Within the wrist joint of a small robot, the thin boss of a reducer's flexing cup has to be centred and clamped to the wrist body, and the same piece must steady the inner end of the reducer's input shaft. Taking the face under the boss as zero, the boss is 2.4 mm thick with an 11 mm bore, the body has an 11 mm pilot hole 3 mm deep and six M4 threads on a 17 mm circle, two 3 mm dowels 9 mm from the axis key the boss to the body and end at 2.2 mm, and the shaft's bearing, 3 × 6 × 2.5 mm, lies at 5.5 to 8 mm on a 0.5 mm wave washer that must be free to push it. The reducer's turning cam starts at 12.5 mm, peak torque is 18 N m, everything runs in grease, and we need 1,200 a year.

One turned piece does both jobs, so the cup and the shaft bearing share an axis cut on the same part.

A 10.99 mm spigot, 4.9 mm long, passes through the cup's boss and 2.5 mm into the body, centring one on the other within 0.02 mm at H6/h5. A 23 × 3.5 mm flange spreads the load of the six M4 screws over the thin boss. At 4 kN each they hold 6 × 4 × 0.1 × 8.5 = 20 N m by friction on greasy faces, too little over the 18 N m peak to rely on. The two dowels can carry that peak alone, at 18 / (2 × 0.009) = 1,000 N each, or about 140 MPa of shear; the flange covers their ends and keeps them in.

The nose is 9.4 mm in diameter, which leaves 0.3 mm beside the 7 mm screw heads. Its 6 mm seat is 3 mm deep, for the washer and the bearing. The heads end at 9.9 mm, 2.6 mm short of the cam. C45 stands the clamping; the piece is turned from bar, drilled and blackened.

The model, in FreeCAD:

```python
"""J5 spacer, the piece between cup and input shaft.

z runs along the joint's axis from the wrist's centre; the face under the cup's boss, the brief's zero, is at z = 13.5.
"""

import math
import FreeCAD as App
import Part
from FreeCAD import Vector

GEAR_FIT = 0.01  # H6/h5 on the pilots that centre a strain wave gear
LEAD, SHORT_LEAD = 0.5, 0.3  # lead-in chamfers


def polar(r, angle):
    return r * math.cos(math.radians(angle)), r * math.sin(math.radians(angle))


def bolt_circle(pcd, count, start=0):
    return [polar(pcd / 2, start + 360 * k / count) for k in range(count)]


# strain wave gear, size 14
GEAR_CUP = 17.5
GEAR_BOSS, GEAR_BOSS_T, GEAR_BORE = 23, 2.4, 11
BOSS_PCD, BOSS_COUNT, BOSS_SCREW, BOSS_TURN = 17, 6, 4, 30

# MR63 bearing
BEARING_OD, BEARING_WIDTH = 6, 2.5
WAVE_WASHER_T = 0.5  # as fitted; 1 when free

J5_SEAT = 31
J5_BOSS_AT = J5_SEAT - GEAR_CUP
J5_INNER_JOURNAL = J5_BOSS_AT + 8


def spacer(boss_at, thickness, pilot, bore, nose):
    """Clamps a flexspline; in its nose (diameter, end) the input shaft's inner bearing slides against a wave washer."""
    start = boss_at - pilot
    under = boss_at + GEAR_BOSS_T
    top = under + thickness
    end = nose[1]
    seat = end - BEARING_WIDTH - WAVE_WASHER_T
    pilot_r = (GEAR_BORE - GEAR_FIT) / 2
    boss_r, nose_r = GEAR_BOSS / 2, nose[0] / 2
    bearing_r, bore_r = BEARING_OD / 2, bore / 2

    # The (radius, level) outline, its outer corners chamfered
    points = [
        (bore_r + LEAD, start),
        (pilot_r - LEAD, start),
        (pilot_r, start + LEAD),
        (pilot_r, under),
        (boss_r - LEAD, under),
        (boss_r, under + LEAD),
        (boss_r, top - LEAD),
        (boss_r - LEAD, top),
        (nose_r, top),
        (nose_r, end - SHORT_LEAD),
        (nose_r - SHORT_LEAD, end),
        (bearing_r + SHORT_LEAD, end),
        (bearing_r, end - SHORT_LEAD),
        (bearing_r, seat),
        (bore_r, seat),
        (bore_r, start + LEAD),
    ]
    outline = Part.makePolygon([Vector(r, 0, z) for r, z in points + points[:1]])
    body = Part.Face(outline).revolve(Vector(0, 0, 0), Vector(0, 0, 1), 360)

    screws = [Part.makeCylinder((BOSS_SCREW + 0.3) / 2, thickness, Vector(x, y, under))
              for x, y in bolt_circle(BOSS_PCD, BOSS_COUNT, BOSS_TURN)]
    return body.cut(screws)


result = spacer(J5_BOSS_AT, 3.5, 2.5, 4.5, (9.4, J5_INNER_JOURNAL))
Part.show(result)
```
